The rear end of a gripper's air cylinder needs a removable closure. Datum: the inner face of the circlip that holds it, z into the cylinder.

- It sits in a smooth 34 mm bore, between the circlip and a shoulder at z 5.0. The circlip covers the rim from about 31 mm diameter outward, and its lugs reach further in.
- It must leave the circlip free to snap into its groove.
- Its inner face, at z 4.8, is the piston's stop: a 14 mm boss lands on it with up to 455 N, 60 times a minute.
- It seals against the bore at 0.7 MPa, which pushes it onto the circlip with 636 N.
- Dry air, -10 to 60 °C; taken out only for service.
- 2,000 a year.

The part is a plain disc, so it is turned from 6061-T6 bar and anodised. A moulding tool would gain little on a shape this simple.

It is 4.8 mm thick, which puts the stop face where the piston needs it and leaves 0.2 mm to the shoulder. With that play the circlip always finds its groove, and the air then holds the cap against it. At 33.9 mm across, the disc slides in by hand.

The seal is an O-ring 31 x 1.5 in a groove at mid-thickness. The groove floor is 31.6 mm, so the cord has 1.2 mm of height and is squeezed by 20 %; the 2 mm width leaves it room to spread.

Pressure bends the disc to about 1.24 x 0.7 x 17²/4.8² = 11 MPa. The piston's stop load, nearer the middle, gives roughly twice that. Both edges are chamfered 0.3 mm.

The model, in FreeCAD:

```python
"""Cap. Origin: the outer face."""

import FreeCAD as App
import Part
from FreeCAD import Vector

EDGE = 0.3  # broken edges
RECESS_D = 34
CAP_D, CAP_T = RECESS_D - 0.1, 4.8
CAP_GROOVE_D, CAP_GROOVE_W = 31.6, 2

cap = Part.makeCylinder(CAP_D / 2, CAP_T)
cap = cap.makeChamfer(EDGE, [e for e in cap.Edges if isinstance(e.Curve, Part.Circle)])

# O-ring groove
groove_base = Vector(0, 0, CAP_T / 2 - CAP_GROOVE_W / 2)
groove = Part.makeCylinder(RECESS_D / 2, CAP_GROOVE_W, groove_base)
groove = groove.cut(Part.makeCylinder(CAP_GROOVE_D / 2, CAP_GROOVE_W, groove_base))
cap = cap.cut(groove)

result = cap
Part.show(result)
```
